An animal figure needs two soft ears, about 170 mm long, that look alive from a few metres away and give way if a hand brushes them. Each stands in a round, flat-bottomed seat in the foam head, 68 mm across at the bottom and flaring outward at 50° from its axis, whose floor is tilted 22° from square to the ear's length, and it rides on the head as that nods and turns in sun and rain. With 20 figures a year that makes 40 ears, left and right in equal numbers.

If the ear is symmetrical about its own middle plane, one shape serves both sides and one mould makes all 40. The tilt of the seat lies in that plane, so the root can be cut flat at 22° and still fit left and right.

The ear is cast in foam, which bends under a hand and adds little weight to the head. Bare foam would soak up rain and crumble in the sun, so a skin of silicone on stretch fabric is laid into the mould first; it is drawn as one with the foam. From a root about 62 mm wide it swells to 106 mm at about half its length, then narrows to a rounded tip. The root fits the 68 mm seat and is glued to its floor.

A deep oval hollow opens the front. It leaves about 13 mm of foam at the back of the bowl, and the sides taper to a thin front edge. The hollow opens toward the front half of the two-part mould, so it needs no separate core.

The part in CadQuery (millimetres):

```python
"""Ear."""

import math
import cadquery as cq

EAR = [(-30, 30, 30), (10, 31, 31), (45, 42, 37), (90, 53, 41), (130, 50, 36), (160, 34, 24), (174, 8, 6)]  # along it, half width, half depth
EAR_ROOT = cq.Plane(origin=(0, 0, 5), xDir=(1, 0, -0.4), normal=(0.4, 0, 1))


def blend(rows, pitch):
    """Rows about pitch apart, on curves that pass through the given ones and never overshoot them."""
    steps = [math.hypot(b[0] - a[0], max(abs(v - u) for u, v in zip(a[1:4], b[1:4]))) for a, b in zip(rows, rows[1:])]
    rates = [[(v - u) / h for u, v in zip(a, b)] for a, b, h in zip(rows, rows[1:], steps)]
    slopes = [rates[0], *([2 * p * q / (p + q) if p * q > 0 else 0 for p, q in zip(a, b)] for a, b in zip(rates, rates[1:])), rates[-1]]
    run = [sum(steps[:k]) for k in range(len(steps) + 1)]

    def row(s):
        k = min(sum(r <= s for r in run), len(steps)) - 1
        t, h = (s - run[k]) / steps[k], steps[k]
        return tuple((1 + 2 * t) * (1 - t) ** 2 * a + t * (1 - t) ** 2 * h * p + t * t * (3 - 2 * t) * b + t * t * (t - 1) * h * q
                     for a, b, p, q in zip(rows[k], rows[k + 1], slopes[k], slopes[k + 1]))

    count = math.ceil(run[-1] / pitch)
    return [row(run[-1] * k / count) for k in range(count + 1)]


def egg(a, b, c):
    """An ellipsoid with these half axes."""
    ball = cq.Workplane("XY").sphere(1).val()
    stretch = cq.Matrix([[a, 0, 0, 0], [0, b, 0, 0], [0, 0, c, 0]])
    return cq.Workplane(obj=ball.transformGeometry(stretch))


def ear_form():
    rings = [
        cq.Wire.makeEllipse(wide + 0.1, deep, cq.Vector(0, 0, z), cq.Vector(0, 0, 1), cq.Vector(0, 1, 0))
        for z, wide, deep in blend(EAR, 12)
    ]
    return cq.Workplane(obj=cq.Solid.makeLoft(rings))


def ear_core():
    return egg(64, 41, 76).translate((36, 0, 92))


below_root = cq.Workplane(EAR_ROOT).rect(200, 200).extrude(-80)

ear = ear_form().cut(below_root).cut(ear_core())

result = ear
```
